Each heavy chassis in our 19-inch test rack slides in on a pair of ledges, one at each side. Please design the ledge, as one part for left and right.

Heights count from the lower edge of the chassis's rack unit, depths from the front rails' face.

- Rails: their side legs cover depths 0 to 50 and 710 to 760 mm. The legs' inner faces are 492 apart, and the ledge is joined to them.
- Chassis: 428 wide, up to 700 deep, its underside 1.2 above the unit's edge.
- Chassis below: its top may come to 2.15 under that edge.
- Cable bundles up to 16 mm thick run from front to rear beside the chassis and must be tied down.

The heaviest chassis is estimated at 26 kg, so a ledge carries 26 x 9.81 / 2 = 128 N, and the chassis is slid over it at every exchange. Ten pairs to a rack make 2,400 a year.

A folded angle of 2 mm galvanised sheet does this job. It is laser-cut, bent once and spot-welded to the rails, and it has no paint for a sliding chassis to scrape off.

- **Shelf:** 56 mm wide. From the rail's face it crosses the gap beside the chassis and reaches 24 mm under it.
- **Thickness:** with its top at 1.2 mm, the underside hangs 0.8 mm below the unit's edge and clears the chassis below by 1.35 mm. Sheet of 3 mm would leave 0.35.
- **Upright:** 36 mm high, it stiffens the shelf between the rails. The shelf is cut away over the last 48 mm at each end. This leaves flat tabs 30 mm high that lap 34 mm onto the rails' legs for the welds.
- **Ties:** five pairs of slots lie 17 mm from the outer face, midway between upright and chassis, where the cables run.

Both ends are alike, so the angle turned end for end fits the other side.

The part in build123d (millimetres):

```python
"""Support angle, as it lies on the left. Origin on its outer face, at the unit's lower edge and midway along, 380 behind the front rails' face."""

from math import cos, radians, sin
from build123d import *

FRAME_T = 2
TIE_SLOT = (6, 2.5)
TIE_SPAN = 9
RAIL_Y = 30
REAR_RAIL_Y = 790
RAIL_SCREW = 32
SHELF = 1.2  # top of a support angle above its unit's lower edge
ANGLE_W, ANGLE_H, ANGLE_END, ANGLE_TAB = 56, 36, 16, 48
ANGLE_TIES = [(17, 120 * k) for k in range(-2, 3)]
ANGLE_SPAN = REAR_RAIL_Y - RAIL_Y - 2 * RAIL_SCREW
Z = Vector(0, 0, 1)
CUT = Mode.SUBTRACT
CENTRE = [(0, 0)]


def grid(nu, nv, du, dv, at=(0, 0)):
    return [(at[0] + (i - (nu - 1) / 2) * du, at[1] + (k - (nv - 1) / 2) * dv) for i in range(nu) for k in range(nv)]


def polar(r, angle, at=(0, 0)):
    return at[0] + r * cos(radians(angle)), at[1] + r * sin(radians(angle))


def outline(*corners):
    """A polygon of (u, v) corners; (u, v, radius) rounds one."""
    with BuildSketch() as sketch:
        Polygon(*[c[:2] for c in corners], align=None)
        for c in corners:
            if len(c) > 2:
                fillet(sketch.vertices().sort_by_distance((*c[:2], 0))[0], c[2])
    return sketch.sketch


def repeated(sketch, points):
    return Sketch([sketch.face().moved(Pos(*p)) for p in points])


def rects(wide, high, points=CENTRE, r=0):
    with BuildSketch() as sketch:
        RectangleRounded(wide, high, r) if r else Rectangle(wide, high)
    return repeated(sketch.sketch, points)


def folded(t, *corners):
    """Section of sheet that lies to the left of the corners; inner radius t, or a corner's third number."""
    points = [Vector(*c[:2]) for c in corners]
    lefts = [Z.cross((b - a).normalized()) for a, b in zip(points, points[1:])]
    near, far = [], []
    for c, p, before, after in zip(corners, points, lefts[:1] + lefts, lefts + lefts[-1:]):
        q = p + (before + after) * (t / (1 + before.dot(after)))
        r, turn = c[2] if len(c) > 2 else t, before.cross(after).Z
        radii = ((), ()) if abs(turn) < 1e-9 else ((r + t,), (r,)) if turn > 0 else ((r,), (r + t,))
        near.append((p.X, p.Y, *radii[0]))
        far.append((q.X, q.Y, *radii[1]))
    return outline(*near, *far[::-1])


def tie_slots(points, turn=0):
    """A bridge between two slots, for a bundle that runs along u, or at that turn from it."""
    return rects(*TIE_SLOT[::-1 if turn else 1], [polar(side * TIE_SPAN / 2, turn + 90, at) for at in points for side in (-1, 1)])


def prism(sketch, axis, start, end, mode=Mode.ADD):
    """Extrudes along an axis; the sketch is in (y, z), (x, z) or (x, y)."""
    low, high = sorted((start, end))
    plane = {"x": Plane.YZ.offset(low), "y": Plane.XZ.offset(-high), "z": Plane.XY.offset(low)}[axis]
    extrude(plane * sketch, amount=high - low, dir=plane.z_dir, mode=mode)


half, under = ANGLE_SPAN / 2 + ANGLE_END, SHELF - FRAME_T
with BuildPart() as angle:
    prism(folded(FRAME_T, (0, under + ANGLE_H), (0, under), (ANGLE_W, under)), "y", -half, half)
    prism(rects(2 * ANGLE_TAB, 6 * FRAME_T, grid(2, 1, 2 * half, 0, (0, under))), "x", 0, ANGLE_W, CUT)
    prism(tie_slots(ANGLE_TIES, 90), "z", under, SHELF, CUT)

result = angle.part
```
